A floor-cleaning robot of 3.2 kg with its dirt is picked up by this handle, which lies in a well in the deck and pulls straight up; design for 62 N, twice the weight, and 50,000 a year. Measured from the robot's centre at floor level, x toward the rear, the well is 125 mm long across the robot, runs from x = −87.2 to −66.3 at its ends and bows out by 6.4 mm at the middle of each long side, with its floor 68 mm up. At each end an upright sleeve, open from height 66 to 76.9, measures x = −85.2 to −71.2 and y = 58.7 to 65.5 at its foot and widens upward by 0.6 degrees a side; the shell's roof covers its outer part at 76.9, a circuit board lies below at 54, and the top of the handle must stay under 88 when down.

The handle must lie low, yet leave room for fingers. Two legs slide in the sleeves, and lugs at their feet meet the roof after 18 mm; that leaves 31 mm between strap and well floor. The legs end at 55.5, just above the board, which limits the lift.

The strap is 4.4 mm thick and 21.7 mm wide at its middle. Its rear edge thins by 1.8 mm to let a fingertip under. With 62 N at the middle of the 120.6 mm between legs, the moment is 1,870 N mm. On a section modulus of about 57 mm³ that is 33 MPa. PC-ABS yields near 50 MPa and is tougher than plain ABS when the robot is snatched up.

It is injection moulded, with the parting along the arch and down the outside of the legs to the lugs, so no slide is needed. The legs taper 0.6 degrees. Four small ribs under the strap rest on the sleeves.

The part in CadQuery (millimetres):

```python
"""Handle."""

from math import atan2, degrees, radians, tan
import cadquery as cq

DRAFT = 0.6  # taper of the legs, in degrees
PANEL_Z, PANEL_T = 80.4, 1.8
SEAT_Z = PANEL_Z - PANEL_T
CEILING = SEAT_Z - 1.7
WELL_HALF = 62.5
STRAP_FRONT, STRAP_REAR, STRAP_Z = -86.7, -69.8, 81
STRAP_ARCH, STRAP_T = 4.4, 3
STRAP_MIDDLE = 4.4  # its thickness there
STRAP_EASE = 1.8  # its rear edge is so much thinner, and lets a fingertip under it
HANDLE_X, HANDLE_LIFT = -78.2, 18  # it pulls straight up on two legs, until their lugs meet the shell's roof
LEG_W, LEG_Y, LUG_Y, LUG_T = 14, (58.7, 61.9), 65.5, 3.4
LUG_TOP = CEILING - HANDLE_LIFT
TRAY_Z = 72.7


def arch(top, rise=STRAP_ARCH):
    """All that lies under the handle's arch, whose ends are at height top."""
    half = WELL_HALF - 0.5
    return (
        cq.Workplane("YZ", origin=(-110, 0, 0))
        .moveTo(-half - 3, 50)
        .lineTo(half + 3, 50)
        .lineTo(half + 3, top - 0.1 * rise)
        .threePointArc((0, top + rise), (-half - 3, top - 0.1 * rise))
        .close()
        .extrude(60)
    )


def between_legs():
    """All that lies between the outer faces of the handle's legs."""
    top, bottom = STRAP_Z + STRAP_ARCH + 1, 50
    y0 = LEG_Y[1]
    y1 = y0 + (top - bottom) * tan(radians(DRAFT))
    return (
        cq.Workplane("YZ", origin=(-110, 0, 0))
        .polyline([(-y1, bottom), (y1, bottom), (y0, top), (-y0, top)])
        .close()
        .extrude(60)
    )


half, low = WELL_HALF - 0.5, LUG_TOP - LUG_T

strap = (
    cq.Workplane("XY", origin=(0, 0, TRAY_Z))
    .moveTo(STRAP_FRONT, -half)
    .threePointArc((STRAP_FRONT - 4.8, 0), (STRAP_FRONT, half))
    .lineTo(STRAP_REAR, half)
    .lineTo(STRAP_REAR, -half)
    .close()
    .extrude(95 - TRAY_Z)
    .edges("|Z")
    .fillet(1.5)
    .intersect(arch(STRAP_Z))
)

under = arch(STRAP_Z - STRAP_T, STRAP_ARCH + STRAP_T - STRAP_MIDDLE)
ease = under.rotate(
    (STRAP_REAR - 7, 0, STRAP_Z), (STRAP_REAR - 7, 1, STRAP_Z), -degrees(atan2(STRAP_EASE, 7))
).intersect(cq.Workplane("XY", origin=(-80, 0, TRAY_Z)).rect(60, 98).extrude(90 - TRAY_Z, taper=5))

legs = (
    cq.Workplane("XY", origin=(HANDLE_X, (LEG_Y[0] + LUG_Y) / 2, STRAP_Z - 1))
    .placeSketch(cq.Sketch().rect(LEG_W, LUG_Y - LEG_Y[0]).vertices().fillet(0.6))
    .extrude(low - (STRAP_Z - 1), taper=DRAFT)
    .mirror("XZ", union=True)
)
lugs = legs.intersect(
    cq.Workplane("XY", origin=(-80, 0, low)).rect(60, 160).extrude(LUG_T)
)

# it rests on these
rests = (
    cq.Workplane("XY", origin=(HANDLE_X, 0, CEILING))
    .rarray(8, 2 * (LEG_Y[0] - 2), 2, 2)
    .rect(1.6, 5)
    .extrude(STRAP_Z - 1 - CEILING)
)

handle = (
    strap.cut(under)
    .cut(ease)
    .union(legs)
    .union(rests)
    .intersect(between_legs())
    .union(lugs)
)

result = handle
```
